- Spins on top of a drone motor's rotor and draws cooling air up through the windings.
- Datum: the rotor's flat top face, z up along the shaft.
- Air arrives through four openings in that face, between 21.5 and 43 mm radius. It has to leave outward.
- The rotor's rim is 132 mm across; beyond 56 mm radius its face slopes down.
- Fixing threads: four M3 at 48 mm radius, 90° apart.
- A hub 41 mm across stands up through the middle. The blade clamp on it reaches over this piece, with its underside 6.6 mm above the datum.
- About 1,900 rpm at full thrust. Half of the motors turn clockwise, half anticlockwise.
- Rain, dust, warm air from the windings.
- 160,000 a year.

With only 6.6 mm under the blade clamp, the fan has to be flat: a 2 mm disc with vanes below it, 6 mm high in all. That leaves 0.6 mm to the clamp.

There are 24 vanes, 20 mm long, between 45 and 65 mm radius, just outside the air openings. They stand straight out from the centre, so they pump equally in either direction and one piece serves every motor. At 1,900 rpm their ends run at 9.0 and 12.9 m/s, worth about 0.6 x (12.9² - 9.0²) = 51 Pa.

The 44 mm hole clears the hub. Four 9 mm posts carry the screws' force down to the rotor. The heads sit in 1.5 mm recesses, since full-height heads could touch the clamp.

PA6-GF30 is light, stands the motor's warmth and moulds in a simple two-part tool. Disc, vanes and posts all draw the same way.

The model, in build123d:

```python
"""Cooling cover. A radial fan on the bell, the motor's rotor: it draws air up through the windings.

z = 0 is the top of the disc; the rotor's flat top face lies at z = -6.
"""

import math
from collections import namedtuple
from build123d import *

PX, NX, PY, NY, PZ, NZ = (1, 0, 0), (-1, 0, 0), (0, 1, 0), (0, -1, 0), (0, 0, 1), (0, 0, -1)
AXES = {"+X": PX, "-X": NX, "+Y": PY, "-Y": NY, "+Z": PZ, "-Z": NZ}
DRAFT = 1
CLEAR = {3: 3.4, 4: 4.5, 5: 5.5, 6: 6.6, 8: 8.4}
LAND = 0.1  # a gate's land stands so far out of a curved edge
BELL_Z, BELL_THICK, COOLER_D, COOLER_TOP, COOLER_SCREW_R = 103, 3.5, 132, 112.5, 48


def polar(r, angle, z=0):
    return Vector(r * math.cos(math.radians(angle)), r * math.sin(math.radians(angle)), z)


def circle_of(r, count, z=0, first=0):
    return [polar(r, first + k * 360 / count, z) for k in range(count)]


def cone(at, along, d, length, draft=0.0):
    """A round post, d across at its foot; it narrows by the draft angle."""
    plane = Plane(Vector(at), z_dir=Vector(along))
    return Solid.make_cone(d / 2, d / 2 - length * math.tan(math.radians(draft)), length, plane) if draft else Solid.make_cylinder(d / 2, length, plane)


def brick(x0, x1, y0, y1, z0, z1):
    return Solid.make_box(abs(x1 - x0), abs(y1 - y0), abs(z1 - z0), Plane((min(x0, x1), min(y0, y1), min(z0, z1))))


Gate = namedtuple("Gate", "pull at out size")  # of a moulding: on its parting, so wide and so deep


def runner(pull, at, out, size, length=0):
    """The melt's way in along the parting; with no length, the flat land on which the gate is trimmed."""
    wide, deep = size
    return Plane(Vector(at), x_dir=AXES[out], z_dir=AXES[pull]).location * brick(-1.2, length, -wide / 2, wide / 2, 0, deep)


COOLER_DEPTH, COOLER_WALL, COOLER_SINK = COOLER_TOP - BELL_Z - BELL_THICK, 2, 1.5
COOLER_GATE = Gate("+Z", (COOLER_D / 2 + LAND, 0, -COOLER_WALL), "+X", (4, 1.1))

with BuildPart() as cover:
    with BuildSketch(Plane.XZ):
        Polygon((22, -COOLER_WALL), (COOLER_D / 2, -COOLER_WALL), (COOLER_D / 2 - 0.2, -0.8), (COOLER_D / 2 - 3, 0), (22.2, 0), align=None)
    revolve(axis=Axis.Z)
    with BuildSketch(Plane.XY.offset(-COOLER_WALL)):
        with PolarLocations(55, 24, 7.5):
            Rectangle(20, 1.4)
    extrude(amount=COOLER_WALL - COOLER_DEPTH, taper=DRAFT)
    add(runner(*COOLER_GATE))
    add([cone(p, NZ, 9, COOLER_DEPTH, DRAFT) for p in circle_of(COOLER_SCREW_R, 4, 0, 45)])
    add([cone(p, NZ, 6.4, COOLER_SINK, 3) for p in circle_of(COOLER_SCREW_R, 4, 0, 45)], mode=Mode.SUBTRACT)
    with PolarLocations(COOLER_SCREW_R, 4, 45):
        Hole(CLEAR[3] / 2)

result = cover.part
```
